Fast shaft of a sealed swing drive: motor to reduction gear, with a brake behind. Positions in mm from the gear-side end.

| Neighbour | Bore | Position |
|---|---|---|
| Wave generator, M4 set screw at 4.5 | 12 | 0 to 19 |
| Bearing 6902 | 15 | 24 to 31 |
| Motor rotor, bonded | 16 | 37 to 57 |
| Bearing 6901 | 12 | 62 to 68 |
| Brake disc with one flat, 4.2 from its axis | 10 | 74 to 78 |

- A fixed-length rod, 5 mm thick, passes through the whole shaft at output speed and must not touch it.
- Torque: 2.3 N·m peak from the motor, 1.3 N·m from the brake.
- Speed: 500 rpm.
- 10 a year, inside a dry housing.

Everything threads on from the ends, so the diameters fall both ways from a 19 mm collar between the front bearing and the rotor. The 6902 comes from the gear end and stops on the collar. The rotor comes from the brake end and stops on its other side. The 6901 stops on the end of the rotor's seat.

Turned 303 stainless cuts cleanly and the loads are small. At the 10 mm brake seat, beside its flat, 1.3 N·m gives about 11 MPa in shear. A 6 mm bore runs through all 87 mm and leaves 0.5 mm round the rod.

Both bearing seats are 0.01 mm over size for a light press. The other seats are 0.02 to 0.04 mm under, so those parts slide on.

Two flats, each 0.8 mm deep, take the torque: one under the set screw, one for the brake disc. At the brake this leaves 1.2 mm of wall. They lie on the same side, so both are milled in one set-up.

CAD program (FreeCAD, mm):

```python
"""Rotor shaft. Hollow for the encoder rod, with a flat for the wave generator and one for the brake.
Its gear-side end lies at z = 47, and z runs towards the brake."""

import FreeCAD as App
import Part
from FreeCAD import Vector

SHAFT_PRESS = 0.01
SPLINE_Z = 57
SPLINE_THICK = 10
SHIELD_REAR = 119
ROTOR_BEARING_Z = (71, 109)
ROTOR_Z = 84
ROTOR_SHAFT = (47, 134)
BEARINGS = {"2204": (20, 47, 18), "6001": (12, 28, 8), "6805": (25, 37, 7), "6901": (12, 24, 6), "6902": (15, 28, 7), "71810": (50, 65, 7)}


def turned(*points):
    """Half a section about z, through (diameter, z) points; a third number chamfers that corner."""
    corners = [Vector(p[0] / 2, 0, p[1]) for p in points]
    outline = []
    for i, p in enumerate(points):
        corner = corners[i]
        if len(p) == 3:
            for neighbour in (corners[i - 1], corners[(i + 1) % len(corners)]):
                outline.append(corner + (neighbour - corner).normalize() * p[2])
        else:
            outline.append(corner)
    return Part.Face(Part.makePolygon(outline + outline[:1]))


SHAFT_BORE, WAVE_SEAT, ROTOR_SEAT, BRAKE_SEAT, SHAFT_FLAT = 6, 12, 16, 10, 0.8
SHAFT_FLATS = [(WAVE_SEAT, ROTOR_SHAFT[0], SPLINE_Z), (BRAKE_SEAT, SHIELD_REAR + 1, ROTOR_SHAFT[1])]  # diameter, from, to

(start, end), front, rear = ROTOR_SHAFT, BEARINGS["6902"][0] + SHAFT_PRESS, BEARINGS["6901"][0] + SHAFT_PRESS
collar, wave = ROTOR_BEARING_Z[0] + BEARINGS["6902"][2], SPLINE_Z + SPLINE_THICK - 1
section = turned((SHAFT_BORE, start), (WAVE_SEAT - 0.02, start, 0.4), (WAVE_SEAT - 0.02, wave), (front, wave, 0.4), (front, collar), (19, collar), (19, ROTOR_Z), (ROTOR_SEAT - 0.04, ROTOR_Z), (ROTOR_SEAT - 0.04, ROTOR_BEARING_Z[1], 0.4),
                 (rear, ROTOR_BEARING_Z[1]), (rear, SHIELD_REAR - 2, 0.4), (BRAKE_SEAT - 0.04, SHIELD_REAR - 2), (BRAKE_SEAT - 0.04, end, 0.4), (SHAFT_BORE, end))
part = section.revolve(Vector(0, 0, 0), Vector(0, 0, 1), 360)
for d, low, high in SHAFT_FLATS:
    part = part.cut(Part.makeBox(4, d, high - low, Vector(d / 2 - SHAFT_FLAT, -d / 2, low)))

result = part
Part.show(result)
```
